A thin hub, Ø30 outside with a 3 mm wall and slit four ways, must be squeezed on a plain Ø24 motor shaft so that it passes 69 N·m at 4,000 rpm without slip. The part that does this has 19 mm of hub length to sit on. A fitter tightens it with one hex key through a Ø13.5 hole, which runs crosswise 22 mm from the axis, level with the middle of the part. At assembly a Ø71 bore must slide over it, screw included. While no motor is fitted it must neither fall off nor turn on the hub, which has a Ø4.5 hole for this, centred on one of its four slits and level with the key's hole. Production is 2,000 a year.

One crosswise M8 screw, 21.5 mm from the axis, closes a slit ring of Ø60 x 18 mm. The slit runs past the bore into the far side and leaves a hinge 8.2 mm thick. At 43 N·m the screw pulls about 30 kN, and leverage about the hinge makes that 58 kN on the shaft. With friction of 0.15 this holds 0.15 × 58 × 24 = 209 N·m, three times the need.

The hinge takes 28 kN over 8.2 × 18 mm, or 190 MPa before bending, so the ring is toughened 42CrMo4, turned from bar and blackened.

A flat opposite the screw balances the cut-away screw side at 4,000 rpm. The head's seat lies 12.5 mm from the slit, so that head and tip balance. A radial M4 thread takes a stop screw, whose tip stands in the hub's hole and keeps the slack ring in place.

The part in CadQuery (millimetres):

```python
"""Clamp collar. Its screw draws the slit shut, and so squeezes the hub on the motor's shaft."""

import cadquery as cq

MOTOR_SHAFT = 24
LEAD = 0.5
CLEARANCE = {4: 4.5, 5: 5.5, 6: 6.6, 8: 9}
COUNTERBORE = {4: 8, 5: 10, 6: 11, 8: 14}
HUB_D = 30
COLLAR_D, COLLAR_W, COLLAR_SLIT = 60, 18, 2
COLLAR_HINGE, COLLAR_FLAT = 19, 27.2  # the slit runs on to a hinge; the flat balances the screw's side
CLAMP_SCREW, CLAMP_OFFSET = (8, 25), 21.5  # class 12.9, tightened to 43 N m through the side hole
CLAMP_SEAT = 12.5  # from the slit: there the screw's head balances its tip
STOP_SCREW = (4, 14)  # its tip stands free in a hole of the hub: the slack collar stays on, with its slit over one of the hub's
STOP_SEAT = MOTOR_SHAFT / 2 + 1 + STOP_SCREW[1]  # from the axis; the tip ends 1 short of the motor's shaft

collar = (
    cq.Workplane("XY")
    .circle(COLLAR_D / 2)
    .circle(HUB_D / 2)
    .extrude(COLLAR_W)
    .faces("<Z or >Z")
    .edges()
    .chamfer(LEAD)
)

slit = (
    cq.Workplane("XY")
    .center(0, COLLAR_D / 2 - COLLAR_HINGE)
    .rect(COLLAR_SLIT, COLLAR_D)
    .extrude(COLLAR_W)
)
flat = (
    cq.Workplane("XY")
    .center(0, -COLLAR_FLAT - COLLAR_D / 2)
    .rect(COLLAR_D, COLLAR_D)
    .extrude(COLLAR_W)
)
collar = collar.cut(slit).cut(flat)

head = COUNTERBORE[CLAMP_SCREW[0]]
seat = (
    cq.Workplane("YZ", origin=(-CLAMP_SEAT, CLAMP_OFFSET + COLLAR_D / 2, COLLAR_W / 2))
    .slot2D(COLLAR_D + head, head)
    .extrude(-COLLAR_D)
)
collar = collar.cut(seat)
for d, length in ((CLEARANCE[CLAMP_SCREW[0]], -COLLAR_D), (CLAMP_SCREW[0], COLLAR_D)):
    collar = collar.cut(
        cq.Workplane("YZ", origin=(0, CLAMP_OFFSET, COLLAR_W / 2)).circle(d / 2).extrude(length)
    )

collar = (
    collar.copyWorkplane(cq.Workplane("ZY", origin=(-COLLAR_D / 2, 0, 0)))
    .pushPoints([(COLLAR_W / 2, 0)])
    .cboreHole(STOP_SCREW[0], COUNTERBORE[STOP_SCREW[0]], COLLAR_D / 2 - STOP_SEAT, COLLAR_D / 2)
)

result = collar
```
